The posts of a flat-packed firewood rack come in two lengths of 25 mm square tube, with corners rounded at 2.5 mm, that meet end to end. Used in pairs on opposite faces, this piece must line them up and form a socket on the lower length, into which the owner drops the upper one; both tubes have 7 mm holes through those faces, 13 and 31 mm from the joint. The tube ends carry the weight, the joint sees up to 40 N m of bending from any side, everything is painted and stands in the rain, and 160,000 are needed a year.

A flat plate would guide the tube on one face only, so the piece is a channel. Its flanges reach 8.5 mm round the neighbouring faces, and a pair makes a socket closed on four sides, with 8 mm left open between flanges.

The inside is 25.8 mm wide. The 0.8 mm leaves room for two coats of paint and lets the post drop in by hand between the flanges. Between the webs there is no such play once the lower bolts draw them against the lower tube, which is as thick as the upper one, so the nuts there stay one turn slack, which on M6 gives 1 mm, until the upper post is in. The inside bends have a 2 mm radius, smaller than the tube's corner, so the tube seats on the flats.

It is 90 mm long, 14 mm past each outer hole. In 2 mm S235 a pair works at less than 40 MPa under 40 N m, and sideways bending bears on the flanges as well as on the bolts.

At this volume a progressive die pierces the four holes and bends both flanges in one tool. Tumbling and powder coating follow.

The part in CadQuery (millimetres):

```python
"""Splice channel. Along x, the outside of its web on z = 0."""

import cadquery as cq

TUBE = 25
BOLT_HOLE = 7  # clearance for M6
THIN = 2
SPLICE_L, SPLICE_FLANGE, SPLICE_R, SPLICE_HOLES = 90, 10.5, 1.5, (13, 31)  # holes: each way from the joint
SPLICE_W = TUBE + 0.8 + 2 * THIN  # with room for two coats
SIDES = (-1, 1)


def both_ways(places, middle=0):
    return sorted(middle + side * p for side in SIDES for p in places)


inside = (
    cq.Workplane("XY", origin=(0, 0, THIN))
    .box(SPLICE_L, SPLICE_W - 2 * THIN, SPLICE_FLANGE, centered=(True, True, False))
    .edges("|X and <Z")
    .fillet(THIN)
)
holes = (
    cq.Workplane("XY")
    .pushPoints([(x, 0) for x in both_ways(SPLICE_HOLES)])
    .circle(BOLT_HOLE / 2)
    .extrude(THIN)
)
channel = (
    cq.Workplane("XY")
    .box(SPLICE_L, SPLICE_W, SPLICE_FLANGE, centered=(True, True, False))
    .edges("|X and <Z")
    .fillet(2 * THIN)
    .cut(inside)
    .edges("|Y and >Z")
    .fillet(SPLICE_R)
    .cut(holes)
)

result = channel
```
